- End rib of a drone's outer wing, at the outboard end of the aileron. It closes the foam-filled wing and carries the last bearing of the aileron's hinge.
- Needed: 200 a year, for left and right wings alike.
- Datum: axis of the 20 mm carbon spar; x aft, z up.
- Chord line at z = -4.5, from x = -63 to 215. The aerofoil is 12.8% thick with 2.2% camber, and 0.5 mm skins are bonded over the rib.
- Hinge: a 2.5 mm stainless wire at x = 140, z = 0.5, pushed in from the wing root almost a metre away. It turns or slides only when fitted.
- The aileron's end passes 1.5 mm from the rib's inboard face and loads the hinge with about 15 N.
- Behind x = 128 the inboard face is open to rain and dust, from -10 to 35 °C.

Rain reaches this rib at the one place where it has to stay accurate. Bare plywood would swell and wear round the wire, so the hinge hole is reamed to 4 mm and takes a pressed polymer bush. The rest of the rib is varnished except on its glue faces.

At 15 N the rib itself is lightly loaded. It is laser-cut from 3 mm aircraft plywood, flat and alike on both faces, so one piece serves both wings.

The outline lies 0.62 mm inside the aerofoil, for 0.5 mm of skin and 0.12 mm of glue, and ends 12 mm before the trailing edge. A hole of 20.16 mm takes the spar with a thin glue line. More than 6 mm of wood remains above and below it.

One window behind the spar saves weight. Ahead of the spar the nose is only 63 mm long, and I leave it solid.

CAD program (build123d, mm):

```python
"""Outer rib 9.

x runs aft and z up from the chord line. The brief's datum, the spar's axis, lies here at x = 662, z = 4.5; y = 0 is the rib's middle plane.
"""

import math
from build123d import *

SKIN = 0.75
WING_SKIN = 0.5
RIB = 3
GLUE = 0.12
PRINT_WALL = 1
WING_FOIL = (0.128, 0.022)
TAIL_FOIL = (0.1, 0)
EDGE = 1.3
SPAR_X = 628
DIHEDRAL = 2.8
OUTER_SPAN = 1020
OUTER = ((0, 522, 877), (OUTER_SPAN, 602, 877), WING_FOIL)
SPAR_Z = 9.5
JOINER_D = 24.9
REAR_X = 790
REAR_Z = 5.3
PIN_D = 10
TONGUE = 6
OUTER_SPAR_X, OUTER_SPAR_Z, OUTER_SPAR_D = 662, 4.5, 20
PLUG_X = 711
PLUG_Z = 7
SERVO_PLUG_D = 10
OUTER_RIBS = {1: RIB / 2, 2: 65, 3: 178, 4: 276.5, 7: 629.5, 9: 982.5}  # by station
HINGE_X = 802
HINGE_Z = 5
HINGE_BORE = 2.55
HINGE_BUSH_D = 4
BUSHED_RIBS = (4, 7, 9)
AILERON_MID = OUTER_RIBS[7]
AILERON_LENGTH = 700
WEB_X = 788.5
WIRE_GRIP = 7
TAIL = ((70, 1470, 1751), (412, 1613, 1800), TAIL_FOIL)


def curve(points):
    return Edge.make_spline(points, parameters=list(range(len(points))))


def lines(*points):
    return [Edge.make_line(a, b) for a, b in zip(points, points[1:])]


def station(panel, span):
    """Leading edge, trailing edge and aerofoil of a straight-tapered panel at that span."""
    a, b, foil = panel
    t = (span - a[0]) / (b[0] - a[0])
    return a[1] + t * (b[1] - a[1]), a[2] + t * (b[2] - a[2]), foil


def height(place, x, side, edge=EDGE):
    """The height of an aerofoil's upper (side 1) or lower (side -1) surface over its chord."""
    lead, trail, (thick, camber) = place
    u = max((x - lead) / (trail - lead), 0)
    half = 5 * thick * (0.2969 * u ** 0.5 - 0.126 * u - 0.3516 * u ** 2 + 0.2843 * u ** 3 - 0.1036 * u ** 4) * (1 - 0.1 * u)
    return (trail - lead) * (side * half + 4 * camber * u * (1 - u)) + side * edge * u


def flank(place, span, side, inset=0.0, end=None, rise=0.0, edge=EDGE):
    """Points of one surface from the nose to x = end, moved inward by inset."""
    lead, end = place[0], end or place[1]

    def point(x):
        way = Vector(0.002, 0, height(place, x + 0.001, side, edge) - height(place, x - 0.001, side, edge)).normalized()
        return Vector(x, span, height(place, x, side, edge)) + Vector(way.Z, 0, -way.X) * (side * inset)

    first = max([lead] + [x for k in range(1, 60) if side * point(x := lead + k / 10).Z <= 0])
    shares = [(k / 18) ** 1.5 if inset >= PRINT_WALL else 1 - math.cos(math.pi * k / 36) for k in range(1, 19)]
    points = [point(first + (end - first) * share) for share in shares]
    nose = Vector(point(first).X if first > lead else lead + inset, span, 0)
    return [p + Vector(0, 0, rise) for p in (nose, *points)]


def aerofoil(place, span, inset=0.0, end=None, rise=0.0, edge=EDGE):
    upper, lower = (flank(place, span, side, inset, end, rise, edge) for side in (1, -1))
    return Wire([curve(upper), *lines(upper[-1], lower[-1]), curve(lower[::-1])])


def sheet(panel):
    return SKIN if panel == TAIL else WING_SKIN


def rib_outline(panel, span, end):
    face = Face(aerofoil(station(panel, span + RIB / 2), 0, sheet(panel) + GLUE, end))
    return Plane.XZ.to_local_coords(face)


def rib_window(panel, span, start, end, margin=5.5):
    place = station(panel, span)
    corners = [(x, height(place, x, side) - side * margin) for x, side in ((start, -1), (end, -1), (end, 1), (start, 1))]
    face = Face(Wire.make_polygon(corners))
    return face.fillet_2d(3, face.vertices())


def level(z, span):
    """Where a level line from the inner wing, z over its chord, meets an outer rib."""
    return (z - span * math.sin(math.radians(DIHEDRAL))) / math.cos(math.radians(DIHEDRAL))


number = 9

span = OUTER_RIBS[number]
lead, trail, _ = station(OUTER, span)
in_front_of_aileron = abs(span - AILERON_MID) < AILERON_LENGTH / 2
outline = rib_outline(OUTER, span, WEB_X - RIB / 2 - 0.05 if in_front_of_aileron else trail - 12)
windows = [rib_window(OUTER, span, OUTER_SPAR_X + 20, WEB_X - 22)] if number > 1 else []
nose_end = (SPAR_X - 4 if number <= 3 else OUTER_SPAR_X) - 20
if nose_end - lead > 45:
    windows.append(rib_window(OUTER, span, lead + 24, nose_end, 6.5))
with BuildPart() as rib:
    with BuildSketch(Plane.XZ):
        add(outline)
        if span == AILERON_MID:
            with Locations((HINGE_X - 10, HINGE_Z)):
                SlotCenterToCenter(20, 9)
        add(windows, mode=Mode.SUBTRACT)
        holes = [(OUTER_SPAR_X, OUTER_SPAR_Z, OUTER_SPAR_D + 0.16)]
        holes += [(SPAR_X, level(SPAR_Z, span), JOINER_D + 0.3)] * (number <= 3)
        if number == 1:
            holes += [(REAR_X, level(REAR_Z, span), PIN_D + 0.3), (PLUG_X, level(PLUG_Z, span), SERVO_PLUG_D + 0.3)]
        if number == 2:
            with Locations((REAR_X, level(REAR_Z, span))):
                Rectangle(TONGUE + 0.1, PIN_D + 0.4, mode=Mode.SUBTRACT)
        holes += [(HINGE_X, HINGE_Z, HINGE_BUSH_D if number in BUSHED_RIBS else HINGE_BORE if number > 1 else WIRE_GRIP)]
        for x, z, d in holes:
            with Locations((x, z)):
                Circle(d / 2, mode=Mode.SUBTRACT)
    extrude(amount=RIB / 2, both=True)

result = rib.part
```
